Front cover of a robot hand's palm. Datum: centre of the wrist face; x toward the thumb, y to the back, z to the fingers.

- Wrist: goes over a 55.2 mm round; three radial M2 screws at z = 19.
- Frame: flat front at y = -8.5, reaching up to z = 95 to 107. Three M2 threads at x = 15.6, -5.0 and -25.5, z = 91.
- Back cover: meets this one along the hand's sides; one M2 screw at y = 3.6, z = 115 on the little finger's edge.
- Thumb: a plate of 29 mm radius turns about x = 3, z = 53.5.
- Fingers: knuckles at z = 138 to 150 fold forward over the top edge.
- Pairs of M3 screws with 5.5 mm heads lie behind, at x = 25.8, 5.3, -15.2 and -35.7, z = 86 to 104. They must come out with the shell in place.
- A soft pad is bonded to the front.
- Load: 196 N pressing at x = -5, z = 115.
- Palm width at most 110 mm. Yearly need: 1,000.

The shell is a thin skin curved both ways, with a hood round the thumb. I cast it in A356 by the lost-wax process. Milling would cut away nearly the whole block, and 1,000 a year is little for a die casting tool. It is parted at the hand's widest line. Screw holes are drilled in a jig, and the shell is painted.

The wall is 1.8 mm, and 1.4 mm where the pad lies in its recess. As cast, it is thinnest at the lower edge of the thumb's opening: there the scoop under the thumb's heel, about 9 mm wide, leaves just under 1 mm at its deepest. Lost-wax aluminium fills so thin a wall only over a small patch, so the drawing must point the foundry to it. The counterbores of the wrist screws, cut after casting, leave 0.9 mm under the heads. The load sits 24 mm above the frame's screws and beyond the frame's top edge. So each of the three bosses continues as a rib, 1.8 mm wide, up to z = 122. The ribs stand on the frame and carry the pressure back to it. Each boss keeps a 3 mm floor under its screw head.

Four slots, 6 mm wide, let the 5.5 mm heads out; the pad hides them. The opening clears the thumb's plate by 0.6 mm at its rim.

The model, in CadQuery:

```python
"""Palm shell."""

import math
import cadquery as cq

FINGER_PITCH, INDEX_X = 20.5, 25.8
FINGERS = {"index": 143.5, "middle": 150.0, "ring": 146.0, "little": 138.0}  # height of the knuckle
BASE_SCREWS_Z = (-45.8, -51.7)
LEDGE_T = 5.5
THUMB_BASE = (3.0, -22.0, 53.5)
PLATE_FAN_R = 29.0
PLATE_DOME_R = 76.0
WRIST_R, WRIST_SCREW_Z, WRIST_SCREWS, SHELL_WALL, SEAM = 29.5, 19.0, 6, 1.8, 0.1
PALM_ROWS = [  # z, x0, x1, y0, y1, fullness in front and behind, widest line, fullness behind the thumb
    (-4, -WRIST_R, WRIST_R, -WRIST_R, WRIST_R, 2, 2, 0, 2), (32, -WRIST_R, WRIST_R, -WRIST_R, WRIST_R, 2, 2, 0, 2),
    (36.5, -31.6, 29.9, -28.6, 29.3, 2.05, 2.05, 0.4, 2.05), (40.5, -38.8, 31.4, -26.4, 28.7, 2.2, 2.25, 1.8, 2.2),
    (45.5, -44.6, 34.6, -22.2, 28.7, 2.6, 2.75, 3.4, 2.4), (55, -48, 42, -17.6, 30.2, 3.4, 3.25, 5, 2.5),
    (70, -49.8, 45.8, -16.8, 30.4, 3.7, 3.4, 6, 2.5), (88, -50.7, 44.6, -16.2, 29.9, 3.9, 3.65, 6.5, 2.9),
    (105, -50.4, 41.8, -14.2, 29.1, 4.3, 4.15, 7, 3.7), (120, -50, 39.7, -12.4, 28.4, 5, 4.6, 7.3, 4.5),
    (135, -49.4, 38.8, -10.8, 27.9, 5.8, 5.1, 7.5, 5.1), (162, -48.4, 38.2, -9.6, 27.3, 5.8, 5.1, 7.5, 5.1)]
FRONT_RIM = [(-54, 126.6), (-44, 128.6), (-30, 132.3), (-14, 137), (3, 139.6), (18, 138.5), (32, 136.4), (43, 133.6)]
RIM_RISE = 7.8  # y from which the rim climbs from the palm to the back
RING_CENTRE, RING_R, RING_SPAN = (5.0, 55.0), 33.5, (8, 236)
HOOD = [(0, -8), (RING_R, -8), (RING_R - 0.3, -18.1, 0.8), (29.8, -18.8, 2), (28.2, -20.7, 2), (13, -25.2, 60), (0, -25.2)]  # radius, y
HOOD_SCOOP = [(17, -23.5), (42, -9.5), (42, -30), (17, -30)]
THUMB_OPENING = [(0.4, 81.0, 1), (-1.6, 71.5, 14), (-13.4, 62, 14), (-13, 38.5, 15), (12, 35.6, 40), (31, 37, 7), (33.4, 52, 20), (31, 72, 22), (15, 83.4, 24)]
PALM_PAD = [(-45.4, 123.2, 6), (-18, 132, 60), (6, 135.8, 50), (33, 130.6, 7.5), (37.4, 104, 60), (38.6, 80), (5, 60), (-27.4, 52), (-28.4, 42, 4), (-39, 42.4, 7), (-45.6, 62, 50), (-46.8, 92, 200)]
PAD_INSET = 0.4
EDGE_SCREW = (3.6, 115.0)
NECK_SCOOP = (52.6, -36, 36.0, 24.0)  # under the thumb's heel: radius and angle of its centre, z, its own radius
FRAME_Y = -3.0
PALM_BOSS_Z, PALM_BOSS_R, PALM_BOSS_FLOOR, PALM_STAY = 91.0, 3.4, 3.0, (1.8, 122.0)  # bosses and ribs between the fingers stand the palm on the frame
SERVICE_SLOT = 6.0  # under the palm pad: a finger's two screws come out with the palm shell and the thumb in place
X, Y, Z = cq.Vector(1, 0, 0), cq.Vector(0, 1, 0), cq.Vector(0, 0, 1)


def polar(radius, angle):
    return radius * math.cos(math.radians(angle)), radius * math.sin(math.radians(angle))


def outline(work, corners):
    """A closed wire on a workplane through corners (u, v) or (u, v, radius)."""
    points, rounds = [cq.Vector(*c[:2]) for c in corners], []
    for k, (corner, p) in enumerate(zip(corners, points)):
        a, b = ((q - p).normalized() for q in (points[k - 1], points[(k + 1) % len(points)]))
        radius, half = (corner[2] if len(corner) > 2 else 0), a.getAngle(b) / 2
        reach = radius / math.tan(half)
        crown = p + (a + b).normalized() * (radius * (1 / math.sin(half) - 1))
        rounds.append((p + a * reach, crown, p + b * reach))
    here = rounds[-1][2]
    work = work.moveTo(here.x, here.y)
    for start, crown, end in rounds:
        if (start - here).Length > 1e-6:
            work = work.lineTo(start.x, start.y)
        if (end - start).Length > 1e-6:
            work = work.threePointArc((crown.x, crown.y), (end.x, end.y))
        here = end
    return work.close()


def front(y):
    """A workplane square to the palm at y; it extrudes out of the palm, along -y."""
    return cq.Workplane("XZ", origin=(0, y, 0))


def drilled(at, along, d, depth):
    """A hole with the drill's point."""
    point = cq.Solid.makeCone(d / 2, 0, 0.3 * d, at + along * depth, along)
    return cq.Solid.makeCylinder(d / 2, depth, at, along).fuse(point)


def eased(rows, step):
    """Rows at even steps along curves that pass through the given ones and never overshoot them."""
    spans = [math.hypot(b[0] - a[0], max(abs(v - u) for u, v in zip(a[1:5], b[1:5]))) for a, b in zip(rows, rows[1:])]
    rates = [[(v - u) / h for u, v in zip(a, b)] for a, b, h in zip(rows, rows[1:], spans)]
    slopes = [rates[0], *([2 * p * q / (p + q) if p * q > 0 else 0 for p, q in zip(a, b)] for a, b in zip(rates, rates[1:])), rates[-1]]
    count, out = round(sum(spans) / step), []
    for i in range(count + 1):
        s, k = i * sum(spans) / count, 0
        while k < len(spans) - 1 and s > spans[k]:
            s, k = s - spans[k], k + 1
        t, h = s / spans[k], spans[k]
        out.append([(1 + 2 * t) * (1 - t) ** 2 * a + t * (1 - t) ** 2 * h * p + t * t * (3 - 2 * t) * b + t * t * (t - 1) * h * q for a, b, p, q in zip(rows[k], rows[k + 1], slopes[k], slopes[k + 1])])
    return out


def girth(row, count, seam):
    """Points round one row, from the angle of the seam on."""
    z, x0, x1, y0, y1, n_front, n_back, mid, n_thumb = row
    points = []
    for k in range(count):
        c, s = polar(1, seam + 360 * k / count)
        n, high = (n_thumb if c > 0 else n_back, y1 - mid) if s > 0 else (n_front, mid - y0)
        r = (abs(c) ** n + abs(s) ** n) ** (-1 / n)
        points.append(cq.Vector((x0 + x1) / 2 + (x1 - x0) / 2 * r * c, mid + high * r * s, z))
    return points


def palm_skin(inset=0.0, step=4.5, count=40, seam=90):
    """The hand's body, or the smooth solid that lies inset below its surface."""
    net = [girth(row, count, seam) for row in eased(PALM_ROWS, step)]
    wires = []
    for i, ring in enumerate(net):
        points = []
        for k, p in enumerate(ring):
            rise = net[i + 1][k] - net[i - 1][k] if 0 < i < len(net) - 1 else Z
            points.append(p - (ring[(k + 1) % count] - ring[k - 1]).cross(rise).normalized() * inset)
        wires.append(cq.Wire.assembleEdges([cq.Edge.makeSpline(points, periodic=True, parameters=list(range(count + 1)))]))
    return cq.Solid.makeLoft(wires)


def half_room():
    """All that lies in front of the widest line."""
    seam = -SEAM / 2
    side_view = [(seam, 0), *((r[7] + seam, r[0]) for r in PALM_ROWS[1:-1]), (PALM_ROWS[-1][7] + seam, 190), (-60, 190), (-60, 0)]
    return cq.Workplane("YZ", origin=(-70, 0, 0)).polyline(side_view).close().extrude(140)


def above_rim():
    def section(rim, y):
        line = [cq.Vector(x, y, z) for x, z in rim]
        corners = [line[-1], cq.Vector(rim[-1][0], y, 175), cq.Vector(rim[0][0], y, 175), line[0]]
        return cq.Wire.assembleEdges([cq.Edge.makeSpline(line, parameters=[x for x, _ in rim]), *(cq.Edge.makeLine(a, b) for a, b in zip(corners, corners[1:]))])
    return cq.Solid.makeLoft([section(FRONT_RIM, -25), section(FRONT_RIM, RIM_RISE)], True)


def about_thumb(centre, profile, span):
    """Revolves (radius, y) about an axis that stands square to the palm."""
    x, z = centre
    c, s = polar(1, span[1])
    plane = cq.Plane(origin=(x, 0, z), xDir=(c, 0, s), normal=(-s, 0, c))
    return outline(cq.Workplane(plane), profile).revolve(span[1] - span[0], (0, 0, 0), (0, 1, 0))


def plate_room(play=0.6):
    r, y = PLATE_FAN_R + play, THUMB_BASE[1] - play
    return about_thumb(THUMB_BASE[::2], [(0, -13.5), (r, -13.5), (r, y + r * r / (2 * PLATE_DOME_R)), (r / 2, y, PLATE_DOME_R - 5), (0, y)], (-12, 236))


def wrist_ways():
    """The directions of the radial screws of the palm shell."""
    ways = [cq.Vector(*polar(1, 90 + 360 * k / WRIST_SCREWS)) for k in range(WRIST_SCREWS)]
    return [w for w in ways if w.y <= 0]


def shell_screw_holes(seat, way):
    """A counterbore down to the seat of the head, and the hole for the shank."""
    return [cq.Solid.makeCylinder(2.9 / 2, 2, seat + way * 2, way * -1), drilled(seat + way * 2, way * -1, 2.1, 3.3)]


KNUCKLES = [(INDEX_X - FINGER_PITCH * k, z) for k, z in enumerate(FINGERS.values())]
LEDGE_Y = FRAME_Y - LEDGE_T
PALM_BOSSES = [(x - FINGER_PITCH / 2, PALM_BOSS_Z) for x, _ in KNUCKLES[:-1]]
WRIST_SEAT_R = WRIST_R - 0.9
EDGE_SEAT = cq.Vector(-49.5, *EDGE_SCREW)
PALM_SHELL_HOLES = [*(b for w in wrist_ways() for b in shell_screw_holes(w * WRIST_SEAT_R + Z * WRIST_SCREW_Z, w)), *shell_screw_holes(EDGE_SEAT, X * -1),
                    *(drilled(cq.Vector(x, LEDGE_Y, z), Y * -1, 2.2, PALM_BOSS_FLOOR + 0.5) for x, z in PALM_BOSSES)]

hood = about_thumb(RING_CENTRE, HOOD, RING_SPAN).cut(
    cq.Workplane("XY", origin=(0, 0, 20)).polyline(HOOD_SCOOP).close().extrude(80))

palm_pad = (
    outline(front(0), PALM_PAD).extrude(40)
    .cut(front(0).moveTo(*RING_CENTRE).circle(RING_R + 0.3).extrude(40))
    .cut(palm_skin(PAD_INSET))
)

service_slots = (
    front(LEDGE_Y)
    .pushPoints([(x, z + sum(BASE_SCREWS_Z) / 2) for x, z in KNUCKLES])
    .slot2D(BASE_SCREWS_Z[0] - BASE_SCREWS_Z[1] + SERVICE_SLOT, SERVICE_SLOT, 90)
    .extrude(LEDGE_Y + 30)
)

stays = front(LEDGE_Y).pushPoints(PALM_BOSSES).rect(PALM_STAY[0], PALM_STAY[1] - PALM_BOSS_Z, centered=(True, False)).extrude(LEDGE_Y + 30)
bosses = (
    front(LEDGE_Y).pushPoints(PALM_BOSSES).circle(PALM_BOSS_R).extrude(LEDGE_Y + 30)
    .union(stays)
    .intersect(cq.Workplane(obj=palm_skin(SHELL_WALL - 0.6)))
)

screw_wells = front(LEDGE_Y - PALM_BOSS_FLOOR).pushPoints(PALM_BOSSES).circle(2.1).extrude(LEDGE_Y - PALM_BOSS_FLOOR + 30)

neck_scoop = cq.Workplane("XY", origin=(*polar(*NECK_SCOOP[:2]), NECK_SCOOP[2])).sphere(NECK_SCOOP[3])

result = (
    cq.Workplane(obj=palm_skin())
    .intersect(half_room())
    .cut(above_rim())
    .union(hood)
    .cut(palm_skin(SHELL_WALL))
    .cut(outline(front(FRAME_Y), THUMB_OPENING).extrude(FRAME_Y + 45))
    .cut(plate_room())
    .cut(palm_pad)
    .cut(service_slots)
    .union(bosses)
    .cut(screw_wells)
    .cut(neck_scoop)
)
for hole in PALM_SHELL_HOLES:
    result = result.cut(cq.Workplane(obj=hole))
```
